- Joins a crank to a walking toy's leg, with a rocker guiding it between them. Put together by a child without tools.
- Datum: the crank peg's axis; heights are from the side case's middle plane.
- Crank peg: 6 mm journal from 5.2 to 7.7 mm, with a 7.2 mm neck beyond.
- Rocker joint 18 mm along the rod, leg joint 40.5 mm, in one line.
- Both mates are 2.6 mm thick, lying 7.7 to 10.3 mm up. Each has a keyhole: 3.7 mm round with two opposite notches, 5.7 mm across and 1.9 mm wide.
- In work the rod's line stays 35° or more from either pair of notches; the builder can fold the joints further.
- Design load, leg held still: 14 N at the crank, 25 N at the rocker, 11 N at the leg.
- 800,000 a year.

The keyholes call for pins with two lugs, put in folded and turned to lock. The lugs lie along the rod, so they never meet the notches in work. They are 5.4 mm across and 1.6 mm wide, and leave 0.4 mm of end play.

Moulded ABS makes the rod and both pins one piece. Lugs would normally need slides, so a window through the rod under each one lets the core form its underside. The windows flatten the 3.5 mm pin to 2.8 mm. There 25 N × 1.5 mm over 3.6 mm³ gives about 10 MPa.

The blade is 6.8 × 1.6 mm. Just past the rocker joint it sees 11 N × 18.8 mm over 12.3 mm³, about 17 MPa, which ABS stands.

The crank eye has a 6.2 mm bore. It is 2.1 mm thick, so it has 0.2 mm of room on each side between the crank's face and the peg's neck.

CAD program (CadQuery, mm):

```python
"""Connecting rod."""

import math
import cadquery as cq

DRAFT = 0.6  # degrees
SLOPE = math.tan(math.radians(DRAFT))
PLAY = 0.2  # running, on the diameter
LEAD = 0.3  # lead-in chamfer
ROD_ELBOW = 18
ROD_KNEE = 40.5
ROD_U, BLADE_T, ROD_EYE_T = 5.4, 1.6, 2.1
LEG_U, LEG_T = 9, 2.6
PIN_D, LUG_W, LUG_REACH, LUG_T, SHOULDER_D = 3.5, 1.6, 2.7, 1.4, 6.8
WINDOW_IN = 1.4
WINDOW_OUT = 2.9
BIG_EYE_D, JOURNAL_D, SMALL_EYE_D = 9.5, 6, 8
ROD_W = 6.8


def boss(diameter, start, end, lead):
    """A round boss along z, of that diameter at start, drafted toward its end."""
    radius = diameter / 2 - SLOPE * (end - start)
    return (
        cq.Workplane("XZ")
        .polyline([(0, start), (diameter / 2, start), (radius, end - lead), (radius - lead, end), (0, end)])
        .close()
        .revolve(360, (0, 0), (0, 1))
    )


def lug_blades(foot, lugs):
    """The room under a bayonet pin's two lugs, down through the link, by which the core forms them."""
    middle = (WINDOW_IN + WINDOW_OUT) / 2
    windows = (
        cq.Sketch()
        .push([(middle, 0), (-middle, 0)])
        .rect(WINDOW_OUT - WINDOW_IN, LUG_W + 0.4)
        .reset()
        .vertices()
        .fillet(0.3)
    )
    return cq.Workplane("XY", origin=(0, 0, foot)).placeSketch(windows).extrude(lugs - foot, taper=DRAFT)


def bayonet_pin(foot, lugs):
    """A pin that rises from z = foot, with two lugs whose undersides lie at z = lugs."""
    bar = cq.Workplane("XY", origin=(0, 0, lugs)).slot2D(2 * LUG_REACH, LUG_W).extrude(LUG_T)
    return boss(PIN_D + 0.05, foot, lugs + LUG_T + LEAD + 0.05, LEAD).union(bar)


LINK_LUGS = LEG_U + LEG_T / 2 + PLAY - ROD_U  # the lugs' undersides, over the rod's back


def make_connecting_rod():
    """Crank eye at the origin, elbow (rocker) and knee (leg) pins on +x, its back on z = 0, 5.4 mm out from the side case's middle plane."""
    pins = [(ROD_ELBOW, 0), (ROD_KNEE, 0)]
    link = cq.Workplane("XY").box(ROD_KNEE, ROD_W, BLADE_T, centered=(False, True, False))
    eyes = [((0, 0), BIG_EYE_D / 2), (pins[0], SHOULDER_D / 2 + 0.3), (pins[1], SMALL_EYE_D / 2)]
    for (x, y), radius in eyes:
        link = link.union(cq.Workplane("XY").center(x, y).circle(radius).extrude(ROD_EYE_T))

    bore_d = JOURNAL_D + PLAY
    link = link.copyWorkplane(cq.Workplane("XY", origin=(0, 0, ROD_EYE_T))).pushPoints([(0, 0)])
    link = link.cskHole(bore_d, bore_d + 2 * LEAD, 90)

    pin = bayonet_pin(ROD_EYE_T, LINK_LUGS)
    blades = lug_blades(0, LINK_LUGS)
    for x, y in pins:
        link = link.union(pin.translate((x, y, 0))).cut(blades.translate((x, y, 0)))
    return link


result = make_connecting_rod()
```
